- Bearing housing at the pivots of a folding arm on a quarry saw; 54 a year.
- It is welded into two 8 mm steel cheeks whose outer faces are 216 mm apart. Around the pivot the cheeks reach 56 mm to each side and 58 mm past the end.
- It holds two flanged bronze bushes for a 50 mm pin. Each is 60 mm outside and 50 mm long, with a 4.5 mm thick flange.
- The whole pivot turns between two fixed plates with 240 mm between their inner faces.
- Worst load: 80 kN across the pin, with a tilting moment of 19 kNm, because the arm's cylinder pushes well to one side of the middle.
- Slow swinging through 74°, in slurry. Grease must reach both bushes from one M8 × 1 nipple.

The tilting moment matters more than the direct load, so the bushes belong as far apart as the plates allow. With a flange at each end, a 230 mm boss makes 239 mm in the 240 mm gap. The bush centres are then 180 mm apart. At worst one bush takes 19 kNm / 0.18 m + 40 kN = 146 kN, or 58 MPa on 50 × 50 mm. That is high, but it occurs only at the cylinder's relief pressure.

I turn the boss from S355 tube, 90 mm outside. This leaves about 11 mm of cheek beside it and a 15 mm wall, enough to weld to and to thread for the nipple. It stands 7 mm proud of each cheek, which gives the weld a corner to sit in.

The grease port is in the middle, where the space between the bushes feeds both. Welding pulls the bore out of round, so it is honed to 60 mm afterwards.

The part in CadQuery (millimetres):

```python
"""Link boss."""

import cadquery as cq

BOSS_D = 90
BOSS_L = 230
BUSH_D = 60

boss = (
    cq.Workplane("XY")
    .circle(BOSS_D / 2)
    .circle(BUSH_D / 2)
    .extrude(BOSS_L / 2, both=True)
    .faces("|Z")
    .edges()
    .chamfer(1)
)

# M8 x 1 grease port between the bushes
port = cq.Workplane("YZ").circle(8 / 2).extrude(BOSS_D / 2)

result = boss.cut(port)
```
